An infrared obstacle sensor plugs onto a small drone's deck and pulls off by hand. This is the lower half of its housing. Datum: drone's middle plane x = 0, y forward, ground z = 0.
- Deck: seat at z 48.2, 17.5 x 15.5 mm, centred at y 33. Through it goes a 12.4 x 8 mm opening with a 2 mm keyway to y 38.4. The opening's rim ends below at z 45.6.
- Plug: 2 x 2 pins at 2.54 mm pitch, centred at y 33, tips at z 37. Their socket is 5.08 mm square, top at z 42.5. Reversed contact must be impossible.
- Circuit board: underside z 55.5, 21.2 x 28.8 mm, y 17.2 to 46.
- Upper half: meets this one at z 58.9, with screws at (−5.6, 21) and (5.6, 42.4).
- 3 mm emitters look out on the joint plane: sideways at y 27.6, and through a loose pane at each end.
- No infrared may leak through the walls.
- 100,000 a year.

Blind plugging is the risk here: four bare pins must find a socket down inside the drone. I put a square shroud round them, 5.4 mm inside, ending at z 36.2, beyond the pin tips. Its flared mouth finds the socket first, and a rib on its front side fits the deck's keyway, which keeps out a head turned half round. That rib alone doesn't keep out a head turned by a quarter: shroud and rib pass along the opening's 12.4 mm, and the snap legs land on the deck only when the pin tips are 0.85 mm inside the socket. So the shroud has a 1 mm rib on its left and on its right side too, flush with its front and as tall as the first, each reaching 4.5 mm from the middle; turned by a quarter, these 9 mm cannot enter the opening's 8 mm, and the pin tips stay 6.5 mm above the socket.

Two snap legs, 4 mm wide, catch under the opening by 0.4 mm. The barbs have 45° ramps on top, so a pull releases them. Bending 0.4 mm over 7.6 mm strains a 1.03 mm leg by 1.1 %, which ABS stands. Windows in the floor above the barbs let the mould's core form those ramps without a slide.

The body is a flat half tube with 1.1 mm walls, grooved at both ends for the panes and half-bored at the sides for the emitters. A hollow 17 x 15 mm pedestal stands on the deck. Screws enter from below in shallow wells, so the top stays clean. The ABS is coloured with carbon black, which stops infrared.

The model, in CadQuery:

```python
"""Head base."""

import math
import cadquery as cq

THIN = 1.1  # walls
FAR = 90  # beyond every piece of the body
CLEAR = 1.9
WELL = 3.7
HEAD_ROWS = [(12.8, 11.9, 8.4, 4.9), (26, 14.9, 10.8, 5.8), (50, 14.3, 9.2, 5.8)]
HEAD_Z = 58.9
EYE_Y = 27.6
EYE_X = HEAD_ROWS[1][1] + 0.45
PANE_T, PANE_SET = 1.05, 1.0
PEDESTAL_Y, PEDESTAL, SEAT_Z, HATCH, HATCH_Z = 33, (17, 15), 48.2, (12.4, 8), 45.6
SHROUD, SHROUD_BORE, SHROUD_MOUTH, SHROUD_Z, HEAD_KEY = 7.3, 5.4, 0.45, 36.2, (1.4, 5)  # the tube round the pins, and its key: width, reach
SIDE_RIBS = (1, 4.5)  # on the tube's left and right, flush with its front: width, reach
HEAD_BOARD_Z = HEAD_Z - 3.4
HEAD_SCREWS = [(-5.6, 21), (5.6, 42.4)]
HEAD_PLUG_Y = PEDESTAL_Y
LED_D = 3


def lean(height, degrees):
    return abs(height) * math.tan(math.radians(degrees))


def between(a, b, f):
    return tuple(p + (q - p) * f for p, q in zip(a, b))


def rectangle(x0, x1, y0, y1):
    return [(x0, y0), (x1, y0), (x1, y1), (x0, y1)]


def centred(w, h, x=0, y=0):
    return rectangle(x - w / 2, x + w / 2, y - h / 2, y + h / 2)


def inset(points, by):
    """The polygon with every side moved inward."""
    ring = list(zip(points, [*points[1:], points[0]]))
    way = math.copysign(1, sum(a[0] * b[1] - a[1] * b[0] for a, b in ring))
    normals = [cq.Vector(a[1] - b[1], b[0] - a[0]).normalized() * way for a, b in ring]
    shifts = [(m + n) * (by / (1 + m.dot(n))) for m, n in zip([normals[-1], *normals], normals)]
    return [(p[0] + s.x, p[1] + s.y) for p, s in zip(points, shifts)]


def outline(points, eases):
    """A closed wire through points in space. Each corner is eased over so many mm."""
    points = [cq.Vector(*p) for p in points]
    count = len(points)
    runs = []
    for k, a in enumerate(points):
        b, both = points[(k + 1) % count], eases[k] + eases[(k + 1) % count]
        way = (b - a).normalized() * (min(1, 0.92 * (b - a).Length / both) if both else 1)
        runs.append((a + way * eases[k], b - way * eases[(k + 1) % count]))
    edges = []
    for k, (start, end) in enumerate(runs):
        if eases[k]:
            edges.append(cq.Edge.makeBezier([runs[k - 1][1], points[k], start]))
        edges.append(cq.Edge.makeLine(start, end))
    return cq.Wire.assembleEdges(edges)


def prism(plan, z0, z1, taper=0.0, ease=0):
    """A rectangular plan (x, y) at z0, its corners rounded, drawn to z1 and narrowing on its way by the taper."""
    if taper < 0:  # drawn from its wide end
        growth = lean(z1 - z0, -taper)
        plan, ease = inset(plan, -growth), ease and ease + growth
        z0, z1, taper = z1, z0, -taper
    sketch = cq.Sketch().polygon([*plan, plan[0]])
    if ease:
        sketch = sketch.vertices().fillet(ease).reset()
    return cq.Workplane("XY", origin=(0, 0, z0)).placeSketch(sketch).extrude(z1 - z0, taper=taper)


def along(section, y0, y1):
    """A cross section (x, z) at y0, drawn to y1."""
    return cq.Workplane("XZ", origin=(0, y0, 0)).polyline(section).close().extrude(y0 - y1)


def pegs(z0, z1, d):
    """Upright bosses or core pins at the head's screws."""
    return cq.Workplane("XY", origin=(0, 0, z0)).pushPoints(HEAD_SCREWS).circle(d / 2).extrude(z1 - z0)


def both_sides(body):
    return body.union(body.mirror("YZ"))


def head_section(y, depth):
    rows = HEAD_ROWS[:2] if y < HEAD_ROWS[1][0] else HEAD_ROWS[1:]
    _, half, flat, high = between(*rows, (y - rows[0][0]) / (rows[1][0] - rows[0][0]))
    right = [(flat, -high), (half - 0.3, -0.62 * high), (half, 0), (half - 0.3, 0.62 * high), (flat, high)]
    eases = [0.5, 2.4 - 0.7 * depth, 0, 2.4 - 0.7 * depth, 0.5]
    return [(x, HEAD_Z + z) for x, z in inset([*right, *((-x, z) for x, z in right[::-1])], depth)], eases * 2


def head_loft(ys, depth):
    """The upper half of the head, or of a room in it; its ends lean in for draft."""
    wires = []
    for y, slope in zip(ys, (lean(1, 0.6), *[0] * (len(ys) - 2), -lean(1, 0.6))):
        points, eases = head_section(y, depth)
        foot = [(x + math.copysign(0.08, x) * depth, HEAD_Z - depth) for x, _ in (points[2], points[7])]
        wires.append(outline([(x, y + slope * (z - HEAD_Z), z) for x, z in [foot[0], *points[3:7], foot[1]]], eases[2:8]))
    return cq.Workplane(obj=cq.Solid.makeLoft(wires, True))


HEAD_BACK, HEAD_WAIST, HEAD_FRONT = (row[0] for row in HEAD_ROWS)
PANE_Y = {1: HEAD_FRONT - PANE_SET - PANE_T - 0.1, -1: HEAD_BACK + PANE_SET + PANE_T + 0.1}  # inner faces of the end panes


def head_half():
    """Half of a flat tube, with a groove for a pane at each end and a collared hole to each side."""
    collar = cq.Workplane(obj=cq.Solid.makeCone(5.2 / 2, 4.9 / 2, 1.45, cq.Vector(EYE_X - 1.45, EYE_Y, HEAD_Z), cq.Vector(1, 0, 0)))
    upper = cq.Workplane("XY", origin=(0, EYE_Y, HEAD_Z)).box(FAR, FAR, FAR, centered=(True, True, False))
    half = head_loft((HEAD_BACK, HEAD_WAIST, HEAD_FRONT), 0).union(both_sides(collar.intersect(upper)))
    rooms = [head_loft((PANE_Y[-1] + 1, HEAD_WAIST, PANE_Y[1] - 1), THIN), head_loft((HEAD_BACK - 0.5, HEAD_WAIST, HEAD_FRONT + 0.5), THIN + 0.5)]
    rooms += [head_loft(sorted((y - 0.08 * end, y + end * (PANE_T + 0.08))), THIN) for end, y in PANE_Y.items()]
    for room in rooms:
        half = half.cut(room)
    return half.cut(cq.Workplane("YZ", origin=(0, EYE_Y, HEAD_Z)).circle((LED_D + 0.1) / 2).extrude(20, both=True))


HEAD_FLOOR, HEAD_SCREW_Z, SNAP_W, SNAP_BARB = HEAD_Z - HEAD_ROWS[1][3], HEAD_BOARD_Z - 1, 4, 0.4


def snap_window():
    """Over the right snap leg's barb, so that the mould can form its 45 degree ramp, which lets the head be pulled off."""
    x, catch = HATCH[0] / 2, HATCH_Z - 0.05
    ramp = [(x - 0.5, catch + 0.5), (x + SNAP_BARB, catch - SNAP_BARB), (x + 3, catch - SNAP_BARB), (x + 3, HEAD_Z), (x - 0.5, HEAD_Z)]
    window = prism(rectangle(x - 0.22, x + 0.8, PEDESTAL_Y - SNAP_W / 2 - 0.1, PEDESTAL_Y + SNAP_W / 2 + 0.1), catch - 1, HEAD_FLOOR + 2, -0.6)
    return window.intersect(along(ramp, 0, FAR))


x, catch, mouth = HATCH[0] / 2 - 0.1, HATCH_Z - 0.05, SHROUD_BORE + 2 * SHROUD_MOUTH
base = head_half().mirror("XY", (0, 0, HEAD_Z))

# pedestal, snap legs and screw wells
plan = centred(*PEDESTAL, 0, PEDESTAL_Y)
base = base.union(prism(plan, SEAT_Z, HEAD_FLOOR + 0.5, -1, 5).cut(prism(inset(plan, 1), SEAT_Z - 0.1, HEAD_FLOOR + 1, 1, 4.4)))
leg = [(x - 1.25, HEAD_FLOOR + 0.5), (x - 1.12, catch - 2), (x - 0.15, catch - 2), (x + 0.1 + SNAP_BARB, catch - 0.6), (x + 0.1 + SNAP_BARB, catch + 0.6), (x, catch + 0.6), (x, HEAD_FLOOR + 0.5)]
base = base.union(both_sides(along(leg, 0, FAR).intersect(prism(centred(FAR, SNAP_W - 0.04, 0, PEDESTAL_Y), catch - 2.2, HEAD_FLOOR + 1, -0.6))))
base = base.cut(both_sides(snap_window()))
base = base.union(pegs(HEAD_FLOOR + 0.9, HEAD_BOARD_Z, WELL + 1.7))
base = base.cut(pegs(HEAD_FLOOR - 1, HEAD_SCREW_Z, WELL)).cut(pegs(HEAD_FLOOR, HEAD_Z - 2, CLEAR))

# the shroud ends beyond the pins and finds the socket first; its key keeps it out of the hatch when turned half round, its side ribs when turned by a quarter
shroud = prism(centred(SHROUD, SHROUD, 0, HEAD_PLUG_Y), SHROUD_Z, HEAD_FLOOR + 0.5, -0.55)
key = prism(rectangle(-HEAD_KEY[0] / 2, HEAD_KEY[0] / 2, HEAD_PLUG_Y + SHROUD_BORE / 2, HEAD_PLUG_Y + HEAD_KEY[1]), SHROUD_Z, HEAD_FLOOR + 0.5, -0.6)
side_ribs = prism(rectangle(-SIDE_RIBS[1], SIDE_RIBS[1], HEAD_PLUG_Y + SHROUD / 2 - SIDE_RIBS[0], HEAD_PLUG_Y + SHROUD / 2), SHROUD_Z, HEAD_FLOOR + 0.5, -0.55)
base = base.union(shroud).union(key).union(side_ribs)
base = base.cut(prism(centred(SHROUD_BORE, SHROUD_BORE, 0, HEAD_PLUG_Y), SHROUD_Z + SHROUD_MOUTH, HEAD_FLOOR + 2, -0.55))
base = base.cut(prism(centred(mouth, mouth, 0, HEAD_PLUG_Y), SHROUD_Z, SHROUD_Z + SHROUD_MOUTH, 45))

result = base
```
